A gripping head rises and falls between two guides that hang from a truss. Datum: underside of the truss's steel mounting plate, measured downward; the guide is welded to it.

- Two bought track strips, 32 × 6 × 540 mm, lie on the face toward the head, V edges outward and 124 mm apart. Each has M5 screws at 100 mm pitch, 24 mm behind its edge.
- The head's V rollers run from 49 to 521 mm down. They leave 116 mm between them for the guide.
- An M8 shoulder screw on the centreline catches the head: 501 mm down in use, 193 mm down to park it. It bears 0.6 kN.
- Load along the strips' width: 1.25 kN, acting 600 mm down.
- A tyre passes below 620 mm.
- Four a year.

The load acts across the strips' width, so the section should be deep that way and can be thin the other. Rectangular tube of 100 × 30 × 5 mm fits between the rollers with 8 mm a side. The root carries 1,250 N × 0.6 m = 750 N m over about 23,800 mm³: 32 MPa.

The tube is S235, which welds to the plate. It is 556 mm long on the track side, so the 540 mm strips are backed throughout and 16 mm stays free at the top for the weld. The lower end is cut at 58 degrees, with its tip on the track side.

The 5 mm wall takes threads directly: twelve M5 in two rows 76 mm apart, and two M8 on the centreline for the catch screw's two positions. All are tapped after welding, so heat cannot shift them.

The model, in CadQuery:

```python
"""Upper upright.

z points up from where the slanted cut meets the tube's axis: the tip is at z = -24, and the plate's underside, the brief's datum, at z = 532.
The tracks' face is toward -y. Constants that end in _Z are heights above the floor.
"""

from math import radians, tan
import cadquery as cq

SIDES = (-1, 1)
TUBE = 30
BOTTOM_Z = 1868
TRUSS_Z = BOTTOM_Z - TUBE / 2
DECK_T = 12
UPPER_UPRIGHT_D = 30
UPRIGHT_WALL = 5
UPRIGHT_R = 7.5
STRIP_W = 32
STRIP_OVER = 12
STRIP_HOLE = 8
STRIP_PITCH = 100
UPPER_UPRIGHT_W, UPPER_UPRIGHT_Z, UPPER_STRIP_L, UPRIGHT_BEVEL = 100, 1275, 540, 58
FLANGE_T = 10
UPPER_UPRIGHT_L = TRUSS_Z - DECK_T - FLANGE_T - UPPER_UPRIGHT_Z
CATCH_Z = 1330
PARK_Z = 1638


def strip_holes(length):
    count = int((length - 40) // STRIP_PITCH) + 1
    return [length / 2 + (k - (count - 1) / 2) * STRIP_PITCH for k in range(count)]


def strip_x(upright_w):
    """The back edge of a track strip, from the upright's middle."""
    return upright_w / 2 + STRIP_OVER - STRIP_W


UPPER_STRIP_TAPS = [(s * (strip_x(UPPER_UPRIGHT_W) + STRIP_HOLE), z) for s in SIDES for z in strip_holes(UPPER_STRIP_L)]
CATCH_TAPS = [(0, z - UPPER_UPRIGHT_Z) for z in (CATCH_Z, PARK_Z)]


def rounded_bar(w, h, r, length):
    """A rectangular bar with rounded corners, up along z from the origin."""
    return cq.Workplane("XY").box(w, h, length, centered=(True, True, False)).edges("|Z").fillet(r)


def box_tube(w, h, wall, r, length):
    """A rectangular tube, up along z from the origin."""
    return rounded_bar(w, h, r, length).cut(rounded_bar(w - 2 * wall, h - 2 * wall, r - wall, length))


UPRIGHT_NOSE = UPPER_UPRIGHT_D / 2 * tan(radians(UPRIGHT_BEVEL))  # from the tip to where the cut meets the axis

# The slanted cut goes through the axis at the origin, and rises toward +y.
bevel = (
    cq.Workplane("YZ")
    .polyline([
        (-UPPER_UPRIGHT_D, -2 * UPRIGHT_NOSE),
        (UPPER_UPRIGHT_D, -2 * UPRIGHT_NOSE),
        (UPPER_UPRIGHT_D, 2 * UPRIGHT_NOSE),
    ])
    .close()
    .extrude(UPPER_UPRIGHT_W, both=True)
)

upright = (
    box_tube(UPPER_UPRIGHT_W, UPPER_UPRIGHT_D, UPRIGHT_WALL, UPRIGHT_R, UPPER_UPRIGHT_L)
    .translate((0, 0, -UPRIGHT_NOSE))
    .cut(bevel)
)

result = (
    upright
    .copyWorkplane(cq.Workplane("XZ", origin=(0, -UPPER_UPRIGHT_D / 2, -UPRIGHT_NOSE)))
    .pushPoints(UPPER_STRIP_TAPS)
    .hole(5, 2 * UPRIGHT_WALL)
    .pushPoints(CATCH_TAPS)
    .hole(8, 2 * UPRIGHT_WALL)
)
```
